This part joins a robot finger to the palm and lets it spread sideways. Origin: the crossing of the bending axis (x) and the spread axis (y, toward the back of the hand); z points to the fingertip.

- The finger's cheeks are 14.8 mm apart inside. Two 3 mm pins, 5 mm long, join them to your part from outside.
- Between the pins a crank 7.4 mm wide moves. Its push rod runs toward the wrist and leans up to 25° sideways.
- With the finger straight, its roof begins at z = 4 for y above 7.
- A bearing, 6 x 17 x 9, sits in the frame from y = 10 to 19.
- The frame's stops, from y = 7.6 to 9.2, slope at 23° to either side. Their planes pass 3.5 mm from the spread axis. A 14.5 mm hole about that axis cuts away their middle and runs on to the bearing; from y = 9.2 the frame closes all round it.
- A board at y = 22 reads a 2.5 x 1 magnet on your end.

The rods press the finger toward the wrist with 300 N. We make 800 a year.

The 300 N act 10 mm in front of the bearing. On a 6 mm journal that gives 300 x 10 / 21.2 = 141 MPa, and the small fillet of 0.25 mm beside the bearing raises it further. I choose 42CrMo4, bought tempered, turn the journal and mill the fork.

The fork is 14.5 mm wide with a gap of 9 mm, so each arm is 2.75 mm thick at its pin. Two separate pins keep the middle free for the crank. Toward the wrist the gap widens by up to 0.9 mm on each side for the leaning rod.

Behind the fork two ears reach to x = ±8.5. They are 7 mm high, so their flat undersides lie 3.5 mm from the axis and land flat on the sloped stops at 23°. They also stay under the finger's roof.

An 8.4 mm collar and a circlip groove hold the bearing's inner ring. The journal ends at y = 20.3 in a pocket for the magnet, with a wider mouth that keeps steel away from its poles.

The model, in CadQuery:

```python
"""Yoke."""

import cadquery as cq

FINGER_W = 18
CHANNEL_W = 9
FORK_W = 14.5
JOINT_PIN = 3
PRESS = 0.02
YOKE_R, YOKE_BASE, YOKE_H, YOKE_EAR, YOKE_STEP, YOKE_COLLAR = 4.2, (7, 8.9, 9.6), 7, 8.5, 14, 8.4
YOKE_FLARE = (1, -2)  # how far each side of the gap widens for the push rod, 0.2 beyond the fork's edge, and from which z
SPREAD_BEARING, SPREAD_BEARING_Y = (6, 17, 9), 10  # 30/6-2Z
CLIP_GROOVE = 5.7
CLIP_SLOT = 0.8
CLIP_EDGE = 0.5
MAGNET, MAGNET_ROOM = (2.5, 1), 3.6
JOINT_HOLE = JOINT_PIN - PRESS


def yoke_journal():
    """From the collar, over the circlip's groove, into the magnet's pocket, whose wide mouth keeps the steel off the poles."""
    d, _, width = SPREAD_BEARING
    groove, pocket = SPREAD_BEARING_Y + width, MAGNET[0] + 0.1
    end = groove + CLIP_SLOT + CLIP_EDGE
    seat = [(YOKE_STEP, YOKE_BASE[1]), (YOKE_STEP, YOKE_BASE[2]), (YOKE_COLLAR, YOKE_BASE[2]), (YOKE_COLLAR, SPREAD_BEARING_Y), (d, SPREAD_BEARING_Y), (d, groove), (CLIP_GROOVE, groove)]
    return seat + [(CLIP_GROOVE, groove + CLIP_SLOT), (d, groove + CLIP_SLOT), (d, end - 0.3), (d - 0.6, end), (MAGNET_ROOM, end), (MAGNET_ROOM, end - 0.6), (pocket, end - 0.6), (pocket, end - MAGNET[1])]


def make_yoke():
    """Its ears come down on the frame's sloped stops at each end of the spread."""
    journal, front, half = yoke_journal(), YOKE_BASE[0], YOKE_H / 2
    gap = [(CHANNEL_W / 2 + YOKE_FLARE[0], -YOKE_R - 0.2), (CHANNEL_W / 2, YOKE_FLARE[1]), (CHANNEL_W / 2, YOKE_H)]

    # journal, with its collar and step cut flat above and below
    profile = [(0, YOKE_BASE[1]), *journal, (0, journal[-1][1])]
    r = SPREAD_BEARING[0] / 2 + 0.1
    shaft = (
        cq.Workplane("XY")
        .polyline([(d / 2, y) for d, y in profile])
        .close()
        .revolve(360, (0, 0, 0), (0, 1, 0))
        .edges(cq.selectors.BoxSelector((-r, SPREAD_BEARING_Y - 0.1, -r), (r, SPREAD_BEARING_Y + 0.1, r), boundingbox=True))
        .fillet(0.25)
    )
    flats = (
        cq.Workplane("XY")
        .pushPoints([(0, 0, -YOKE_H), (0, 0, YOKE_H)])
        .box(YOKE_STEP, 2 * SPREAD_BEARING_Y, YOKE_H)
    )
    shaft = shaft.cut(flats)

    # fork
    side = cq.Workplane("YZ", origin=(-FORK_W / 2, 0, 0))
    cheeks = (
        side.polyline([(0, -YOKE_R), (front - 1, -half), (front, -half), (front, half), (front - 1, half), (0, YOKE_R)])
        .close()
        .extrude(FORK_W)
    )
    channel = (
        cq.Workplane("XZ", origin=(0, front, 0))
        .polyline(gap + [(-x, z) for x, z in reversed(gap)])
        .close()
        .extrude(2 * front)
    )
    fork = (
        cq.Workplane("YZ", origin=(-FORK_W / 2, 0, 0))
        .circle(YOKE_R)
        .extrude(FORK_W)
        .union(cheeks)
        .cut(channel)
    )

    # ears
    ears = cq.Workplane("XY", origin=(0, (front + YOKE_BASE[1]) / 2, 0)).box(2 * YOKE_EAR, YOKE_BASE[1] - front, YOKE_H)

    pin = cq.Workplane("YZ", origin=(-FINGER_W / 2, 0, 0)).circle(JOINT_HOLE / 2).extrude(FINGER_W)
    return ears.union(fork).union(shaft).cut(pin)


result = make_yoke()
```
